Six M10 screws clamp the thin-walled cup of a strain wave gear to its output hub. Something must lie between their heads and the cup's boss. Datum: the gear's axis, on the boss's inner face.

1. Boss: 64 mm outside, 32 mm bore. The 11 mm screw holes lie on a 50 mm circle at 45, 90, 135, 225, 270 and 315°.
2. Two 8 mm pin bores at 0° and 180° on that circle must be covered, to keep grease in. The pins end 0.5 mm below the face.
3. Each screw pulls with about 45 kN; heads are 16 mm across and 10 mm high.
4. A 17 mm tube passes through the centre and turns with the hub.
5. A spinning part begins 20 mm from the boss.
6. 200 a year.

Each head bears on a ring between 11 and 16 mm across, which is 106 mm². At 45 kN that makes 425 MPa, too much to trust to soft steel for long. I use C45, hardened and blackened.

The heads reach 33 mm from the axis, 1 mm past the edge of the boss. A ring of 68 mm outside diameter supports them fully and carries the load inward. It is 4 mm thick; with 10 mm heads the stack is 14 mm high, and 6 mm remain to the spinning part.

One ring serves better than six washers. It also closes the two pin bores, and nothing loose can fall into the gear. Its 21 mm bore passes the central tube with 2 mm of air all round.

The shape is flat, with one bore and six 11 mm holes, so a laser cuts it whole before hardening.

The model, in build123d:

```python
"""Large clamp ring."""

import math
from functools import cache
from typing import NamedTuple
from build123d import *

class Rear(NamedTuple):
    """What lies behind the motor: shaft end, brake, encoder rings and board."""
    name: str
    ball: tuple  # bore, outside, width
    end_d: float
    flats: float
    bore: float
    sleeve: tuple  # outside, wall
    tail: tuple  # sealed bearing between sleeve and rotor shaft
    brake: tuple  # diameter, height, N m, W
    post_circle: float
    post_screw: int
    flat: float  # side cut away for the motor's socket
    board_d: float
    ring_d: float  # of both encoder rings
    track_r: float  # midway between their master and nonius tracks
    plug_r: float
    bundle: float
    washer_bore: float  # clear of the bearing's inner ring and of the brake's hub
    brake_angles: tuple = ()  # a strong brake has screws of its own, between the posts


class Size(NamedTuple):
    name: str
    rear: Rear
    frame: int  # strain wave gear: pitch circle in tenths of an inch
    ratio: int
    spline: tuple  # circular spline: outside, width, bolt circle, bolt
    outer_d: float
    circle: float
    bolt: int
    cup_l: float
    boss: tuple  # flexspline boss: outside, bore, bolt circle, thickness
    clamp: tuple  # on the boss: screw, thickness of the ring, spring pin, its length
    roller: tuple  # crossed roller bearing: bore, outside, width
    roller_z: float
    retainer_t: float
    hub_d: float
    seal_d: float
    sensor: tuple  # outside, bolt circle, thickness, width of a spoke
    stator: tuple  # outside, bore, stack, end winding, bare rim
    rotor_bore: float
    socket_r: float
    socket: tuple  # the motor's: depth, width, plug
    body_d: float
    flange_t: float
    plate_t: float
    seat_t: float  # of the link that carries the drive
    web_t: float  # of the link that it turns
    screws: tuple  # lengths: mounting, housing, retainer, flexspline, output
    shares: tuple = ()  # the sizes whose motor and gear, and whose output bearing and seal, it takes

    pitch_d = property(lambda j: j.frame * 2.54)
    spline_z = property(lambda j: j.flange_t + j.plate_t)
    gear_z = property(lambda j: j.spline_z + j.spline[1])
    boss_z = property(lambda j: j.gear_z + j.cup_l)
    roller_top = property(lambda j: j.roller_z + j.roller[2])
    front_z = property(lambda j: j.roller_top + j.retainer_t)
    out_z = property(lambda j: j.front_z + 1 + j.sensor[2])
    rim_d = property(lambda j: 2 * j.sensor[1] - j.sensor[0])
    front_ball_z = property(lambda j: j.spline_z - 3 - j.rear.ball[2])
    stack_z = property(lambda j: j.front_ball_z - 1 - j.stator[3] - j.stator[2])
    floor_z = property(lambda j: j.stack_z - j.stator[3] - 1)
    back_z = property(lambda j: j.floor_z - max(j.rear.ball[2] + 2.5, 8))
    brake_z = property(lambda j: j.back_z - j.rear.brake[1])
    board_z = property(lambda j: j.brake_z - POST_H)
    clamp_z = property(lambda j: j.boss_z - j.boss[3] - j.clamp[1])
    encoder_z = property(lambda j: j.board_z - BOARD_T - RING_GAP - RING_T)
    mouth_z = property(lambda j: j.encoder_z - BUSH_H)
    gauge_r = property(lambda j: j.rear.sleeve[0] / 2 + 5.5)


BIG = Rear("Large", (30, 42, 7), 28, 26, 21, (17, 1), (17, 23, 4), (74, 18, 4, 7), 65, 35, 33.5, 73, 34, 13.5, 27, 5.6, 37, (60, 300))
LARGE = Size("Large", BIG, 40, 160, (135, 17, 120, 6), 140, 120, 6, 28.6, (64, 32, 50, 8.5), (10, 4, 8, 40), (70, 100, 13), 62, 6, 76, 88, (108, 98, 10, 10),
             (100, 75, 25, 6, 2.5), 62, 37.5, (8.6, 20, "MR60"), 108, 9, 4, 12, 8, (90, 35, 16, 45, 16))
POST_H = 6
BOARD_T = 1.6
RING_GAP = 1.4
RING_T = 2.5
BUSH_H = 3.5
CUP_ANGLES = (45, 90, 135, 225, 270, 315)
CLEAR = {3: 3.4, 4: 4.5, 5: 5.5, 6: 6.6, 8: 9, 10: 11}
HEAD = {3: 5.5, 4: 7, 5: 8.5, 6: 10, 8: 13, 10: 16}
UP = (Align.CENTER, Align.CENTER, Align.MIN)


def sin(angle):
    return math.sin(math.radians(angle))


def cos(angle):
    return math.cos(math.radians(angle))


def circle(diameter, angles, start=0):
    angles = [start + 360 * k / angles for k in range(angles)] if isinstance(angles, int) else angles
    return [(diameter / 2 * cos(a), diameter / 2 * sin(a)) for a in angles]


@cache
def make_clamp_ring(j):
    """Hardened, to bear the heads of the flexspline's screws."""
    with BuildPart() as clamp:
        Cylinder((j.boss[2] + HEAD[j.clamp[0]]) / 2 + 1, j.clamp[1], align=UP)
        Hole(j.rear.bore / 2)
        with Locations(*circle(j.boss[2], CUP_ANGLES)):
            Hole(CLEAR[j.clamp[0]] / 2)
    return clamp.part


result = make_clamp_ring(LARGE)
```
